- Job: carry a drone's drop-in battery below the frame's lower deck.
- Datum: centre of the tray on the deck's underside; x across, y fore and aft, z up.
- Battery: 6.8 kg, 140 mm wide in x, 200 mm long from y = −85 to 115. Its base rests at z = −134.5, and its lower edges have 4 mm chamfers.
- Two locating cones with 20 mm bases stand under the battery at (0, ±59). Each takes a 2.9 mm screw from below.
- Deck: M4 threads at (±91, ±50). Its opening is 145 mm wide.
- Room: a well in the liquid tank, 164 mm wide, with its floor at z = −148.5. The tank moves 2 mm on its rubber mounts.
- Load: 200 N downward in a hard landing, at 3 g.
- Outdoors, with spray and rinse water.
- 4,000 a year.

The battery has to hang 134.5 mm below the deck in a narrow well, so I want thin walls and no joints. One 2 mm sheet of 5052 does it, laser-cut and bent four times into a channel with two outward flanges. 5052 takes the 3 mm inside bends without cracking, and anodising protects it from spray.

The channel is 142 mm wide inside, 1 mm clear of the battery on each side. Outside it is 146 mm, which leaves 9 mm to the tank. The flanges reach x = ±100 to cover the M4 threads at ±91.

The tray is 140 mm long, shorter than the battery, because it only has to reach past the cones. Windows of 96 × 84 mm in both sides and the floor save weight and let water out. They leave strips 22 mm wide, just enough for the cones' 20 mm bases. In each flange, half of the 200 N, 19 mm out at the screws, bends a 140 × 2 mm section to 20 MPa. The same moment runs on into the sides, where the windows leave only the 22 mm strips. The battery's centre is at y = 15, so the strips at y = 59 take 63% of it and bend to at most 81 MPa. 5052-H32 yields at about 190 MPa, so they hold.

The part in FreeCAD (millimetres):

```python
"""Battery tray. z = 0 is the underside of its floor."""

import FreeCAD as App
import Part
from FreeCAD import Vector
import math

SIDES = (-1, 1)
CLEAR = {3: 3.4, 4: 4.5, 5: 5.5, 6: 6.6}  # ISO 273 medium


def mirrored(half):
    """The whole of an outline whose right half is given."""
    return [*half, *[(-p[0], *p[1:]) for p in reversed(half)]]


ARM_Z = 397
DECK_T, DECK_GAP = 2.5, 66
FLOOR_Z = ARM_Z - DECK_GAP / 2
BELLY_Z = FLOOR_Z - DECK_T
BATTERY_Z = 227
LOCATORS = [(0, s * 59) for s in SIDES]
TRAY_T, TRAY_R, TRAY_HALF, TRAY_L, TRAY_FLANGE = 2, 3, 71, 140, 100
TRAY_SCREWS = [(x * 91, y * 50) for x in SIDES for y in SIDES]
TRAY_WINDOW = (96, 84)


def outline(points, y=0):
    """A closed outline in x and z; a third number rounds that corner."""
    corners = []
    for i, point in enumerate(points):
        before, p, after = [
            Vector(q[0], y, q[1])
            for q in (points[i - 1], point, points[(i + 1) % len(points)])
        ]
        if len(point) == 2:
            corners.append([p])
            continue
        radius = point[2]
        u = (before - p).normalize()
        v = (after - p).normalize()
        half_angle = u.getAngle(v) / 2
        setback = radius / math.tan(half_angle)
        to_arc = radius / math.sin(half_angle) - radius
        middle = p + (u + v).normalize() * to_arc
        corners.append([p + u * setback, middle, p + v * setback])

    edges = []
    for i, corner in enumerate(corners):
        edges.append(Part.LineSegment(corners[i - 1][-1], corner[0]).toShape())
        if len(corner) == 3:
            edges.append(Part.Arc(*corner).toShape())
    return Part.Face(Part.Wire(edges))


def rounded(box, radius, length):
    """Rounds the edges of a box that have the given length."""
    return box.makeFillet(radius, [e for e in box.Edges if abs(e.Length - length) < 1e-6])


def discs(diameter, depth, centres):
    return [Part.makeCylinder(diameter / 2, depth, Vector(x, y, 0)) for x, y in centres]


top, out, big = BELLY_Z - BATTERY_Z + TRAY_T, TRAY_HALF + TRAY_T, TRAY_R + TRAY_T
under = [(out, 0, big), (out, top - TRAY_T, TRAY_R), (TRAY_FLANGE, top - TRAY_T)]
over = [(TRAY_FLANGE, top), (TRAY_HALF, top, big), (TRAY_HALF, TRAY_T, TRAY_R)]
tray = outline(mirrored(under + over), -TRAY_L / 2).extrude(Vector(0, TRAY_L, 0))

length, height = TRAY_WINDOW
side_window = Part.makeBox(
    2 * TRAY_FLANGE, length, height, Vector(-TRAY_FLANGE, -length / 2, (top - height) / 2)
)
tray = tray.cut(rounded(side_window, 12, 2 * TRAY_FLANGE))
floor_window = Part.makeBox(height, length, TRAY_T, Vector(-height / 2, -length / 2, 0))
tray = tray.cut(rounded(floor_window, 12, TRAY_T))
for hole in discs(CLEAR[4], top, TRAY_SCREWS) + discs(CLEAR[3], TRAY_T, LOCATORS):
    tray = tray.cut(hole)

result = tray
Part.show(result)
```
